Please design the coloured band between the base and the clear dome of a baby's spinning toy. Take the base's top rim as zero height.

The rim is 137.4 mm in outside diameter. The dome's foot, 135.2 mm outside and 130.2 mm inside, stands on your piece. Four upright ribs of 5.8 mm diameter reach down to the dome's foot on a 63 mm radius, at 45 degrees to the front. Screws of 2.9 mm come up on the same centres: they stand 11 mm above the base's rim and need 9 mm in the ribs.

Inside, a disc of 118.2 mm diameter spins with its edge between 10 and 12.8 mm up. Loose 21.3 mm balls roll on it and must not get past its edge, nor may the disc rub. A slap sends about 350 N down through the joint. Nothing may stick out beyond 75 mm radius. We build 200,000 toys a year, one band in each.

The screws leave exactly 2 mm between base and dome, so a flat 2 mm deck fills that gap and is clamped there. The 350 N only squeezes it.

A fence rises from the deck's inner edge, 60.4 mm from the axis, to 12 mm. With its draft it leaves 1.5 mm round the spinning disc: enough to run free, and far too little for a ball. The dome's ribs would collide with the fence, so it has four gaps, each 6.3 mm wide for a 5.8 mm rib. These also set the dome's angle.

Outside, a crowned band of 143 mm diameter hides both joints. Its skirt drops 3 mm over the base's rim with 0.25 mm of play a side and centres the two.

ABS in a two-plate mould suits it. The mould parts at the band's widest line, the deck and fence draw straight, and the edges that a child can touch are rounded.

The model, in CadQuery:

```python
"""Ring."""

import cadquery as cq

WALL = 2
PLAY = 0.25  # a side, over the base's rim and beside the dome's ribs
CLEAR_D = 3.3
BASE_H = 38
BOWL_Z = 4
BOWL = [(37, BOWL_Z), (48, 7.8), (56, 13), (62, 19), (66, 26.5), (68.1, 33), (68.7, BASE_H)]
FEET = 4
BAND = [(70.2, -3), (71.5, 4), (70.6, 11.5)]
LEDGE_R, LEDGE_W, LEDGE_H = 60.4, 3, 12
DOME_H = 78
DOME = [(67.6, 0), (67.2, 10), (65.2, 26), (61.1, 42), (54.1, 58), (47, 70), (41.3, DOME_H)]
RIB_AT = 63
RIB_D = 5.8


def circles(part, *corners):
    """The round edges of a part that lie nearest to corners (r, z) of its section."""
    edges = part.edges("%CIRCLE").vals()
    return part.newObject(
        [min(edges, key=lambda e: abs(e.radius() - r) + abs(e.Center().z - z)) for r, z in corners]
    )


def over_feet(plane, radius):
    return plane.polarArray(radius, 180 / FEET, 360, FEET)


below, above = BOWL[-1][0] + PLAY, DOME[0][0] + 1.2

# The band's deck is clamped between base and dome
ring = (
    cq.Workplane("XZ")
    .moveTo(LEDGE_R, 0)
    .lineTo(below, 0)
    .lineTo(below + 0.1, BAND[0][1])
    .lineTo(*BAND[0])
    .spline(BAND[1:], includeCurrent=True)
    .lineTo(above + 0.2, BAND[-1][1])
    .lineTo(above, WALL)
    .lineTo(LEDGE_R + LEDGE_W, WALL)
    .lineTo(LEDGE_R + LEDGE_W - 0.2, LEDGE_H)
    .lineTo(LEDGE_R + 0.2, LEDGE_H)
    .close()
    .revolve(360, (0, 0), (0, 1))
)
ring = circles(ring, BAND[0], BAND[-1], (above, BAND[-1][1])).fillet(0.7)
ring = circles(ring, (LEDGE_R, LEDGE_H), (LEDGE_R + LEDGE_W, LEDGE_H)).fillet(1.2)

# the dome's ribs stand in gaps of the ledge
gaps = (
    over_feet(cq.Workplane("XY", origin=(0, 0, WALL)), RIB_AT)
    .rect(RIB_D + 1, RIB_D + 2 * PLAY)
    .extrude(LEDGE_H, taper=-1)
)
holes = over_feet(cq.Workplane("XY"), RIB_AT).circle(CLEAR_D / 2).extrude(WALL)

result = ring.cut(gaps).cut(holes)
```
